- Clear window for a working light in the end guard of a spraying drone's motor pod.
- It fits an opening of 22.2 × 10.2 mm with 3 mm corners, in a wall 2 mm thick. The opening narrows by 1° toward the outside.
- Datum: the middle of the opening. Behind the wall there is flat room 29 mm wide and 20 mm high.
- It is put in from behind, before the guard is mounted, and must not come out when struck from either side.
- It should end level with the wall outside, so that dirt doesn't collect.
- Stones, stalks, sunlight, pesticide spray and daily washing.
- 32,000 a year.

Clear polycarbonate suits a small window that gets struck; acrylic is clearer but cracks sooner. Plain polycarbonate yellows and turns brittle in sunlight, so it must be a UV-stabilised grade. Some pesticide solvents craze polycarbonate, so that needs a soak test.

The front block is 22 × 10 mm with 3 mm corners. It leaves 0.1 mm all round and has the opening's own 1° taper. It is 2 mm thick, like the wall, so the outside is flush.

Behind it a flange stands out 2.5 mm on every side, 27 × 15 mm in all and 1.2 mm thick. It gives the glue a flat land and stops a push from inside. A blow from outside is carried by the glue alone, so the joint needs a knock test. Both steps taper away from the flange's front face, so a plain two-part mould makes the lens.

CAD program (CadQuery, mm):

```python
"""Spray light lens."""

import cadquery as cq

DRAFT = 1
WALL = 2  # of moulded covers

LENS_W = 22
LENS_H = 10
RIM = 2.5


def oblong(length, width, radius):
    """A rectangle with rounded corners."""
    return cq.Sketch().rect(length, width).vertices().fillet(radius)


lens = (
    cq.Workplane("XY")
    .placeSketch(oblong(LENS_W, LENS_H, 3))
    .extrude(WALL, taper=DRAFT)
)
flange = (
    cq.Workplane("XY")
    .placeSketch(oblong(LENS_W + 2 * RIM, LENS_H + 2 * RIM, 3 + RIM))
    .extrude(-1.2, taper=DRAFT)
)

result = lens.union(flange)
```
